- Insulates one end of a stator tooth in a 220 V motor and guides the coil's end turns. The same part serves both ends of twelve teeth: 720,000 a year.
- Datum: motor axis and the end face of the steel stack, with the tooth along x.
- Tooth: 6.4 mm wide, from x = 23.2 to 32.6; the next teeth lie at 30 degrees.
- Aramid paper 0.25 mm thick insulates the tooth's sides and laps 0.6 mm onto the sides of this part.
- The stack has a 1.6 mm hole at x = 34.3.
- Coil: 0.8 mm wire, wound under tension. Over the tooth's end it builds up 2.7 mm at the bore side and 5.1 mm at the yoke side.
- At the rear end, two 1 mm pins at x = 33.95, y = ±4.5 take the wire's ends, and a circuit board lies 7 mm above the stack.
- The stator bore, radius 22, stays free for the rotor.
- Winding at about 105 °C, later cast in epoxy.

Wire tension, heat and mains voltage lead to glass-filled, flame-retardant PBT, moulded. Nothing undercuts, so the mould opens straight away from the stack.

A saddle 1.6 mm high with 1 mm rounded edges carries the wire over the tooth's end. Two flanges 1 mm thick and 4.8 mm high hold the turns. On the bore side the coil reaches 1.6 + 2.7 = 4.3 mm, so the flange covers it. On the yoke side it reaches 6.7 mm; there a block 7 mm high backs the upper turns in the middle. The same block supports the circuit board just clear of the copper.

The inner flange stops at x = 22.2, outside the bore. Two bosses take the pins in 1.1 mm holes, 2.8 mm deep; at the front end these stay empty, which saves a second mould.

A 1.4 mm peg, 2.5 mm long, drops into the stack's hole and places the part. With 0.2 mm of play it neither grips nor stops the part from turning, so the winding fixture must hold the part square on the stack until the wire does.

The part in CadQuery (millimetres):

```python
"""Bobbin half."""

from math import radians, tan
import cadquery as cq

PIN_PLAY = 0.1
PLASTIC_DRAFT = 1
TEETH = 12
TOOTH_W = 6.4
SHOE_R = 23.2
YOKE_R = 32.6
SLOT_GAP = 0.15
BOBBIN_WALL, SADDLE_H, BOBBIN_STEP, BOBBIN_H, BOBBIN_BOSS_D = 1, 1.6, 4.8, 7, 2.6
BOBBIN_PEG_R = 34.3
BOBBIN_PEG_D = 1.4
BOBBIN_PEG_L = 2.5
COIL_PIN = (33.95, 4.5)
COIL_PIN_D = 1
COIL_PIN_DEPTH = 2.8


def lean(angle):
    return tan(radians(angle))


def slot_edge(x):
    """How far from the tooth's middle a coil may reach at x."""
    return x * lean(180 / TEETH) - SLOT_GAP


def bobbin_head():
    """The part of a bobbin half that stands on the stack's end, z = 0: a saddle between two flanges."""
    inner, outer = SHOE_R - BOBBIN_WALL, YOKE_R + BOBBIN_WALL
    head = (
        cq.Workplane("XY", origin=(SHOE_R - 0.3, 0, 0))
        .box(YOKE_R - SHOE_R + 0.6, TOOTH_W, SADDLE_H, centered=(False, True, False))
        .edges("|X and >Z")
        .fillet(1)
    )
    for x0, x1, half, height in (
        (inner, SHOE_R, slot_edge(inner), BOBBIN_STEP),
        (YOKE_R, outer, slot_edge(YOKE_R), BOBBIN_STEP),
        (YOKE_R, BOBBIN_PEG_R + 1, 2.2, BOBBIN_H),
    ):
        head = head.union(
            cq.Workplane("XY")
            .center((x0 + x1) / 2, 0)
            .rect(x1 - x0, 2 * half)
            .extrude(height, taper=PLASTIC_DRAFT)
        )
    for y in (-COIL_PIN[1], COIL_PIN[1]):
        head = head.union(
            cq.Workplane("XY")
            .center(COIL_PIN[0], y)
            .circle(BOBBIN_BOSS_D / 2)
            .extrude(BOBBIN_STEP, taper=PLASTIC_DRAFT)
        )
    return head


peg = cq.Workplane("XY").center(BOBBIN_PEG_R, 0).circle(BOBBIN_PEG_D / 2).extrude(-BOBBIN_PEG_L)
pin_holes = (
    cq.Workplane("XY")
    .workplane(offset=BOBBIN_STEP)
    .pushPoints([(COIL_PIN[0], side * COIL_PIN[1]) for side in (-1, 1)])
    .circle((COIL_PIN_D + PIN_PLAY) / 2)
    .extrude(-COIL_PIN_DEPTH)
)

result = bobbin_head().union(peg).cut(pin_holes)
```
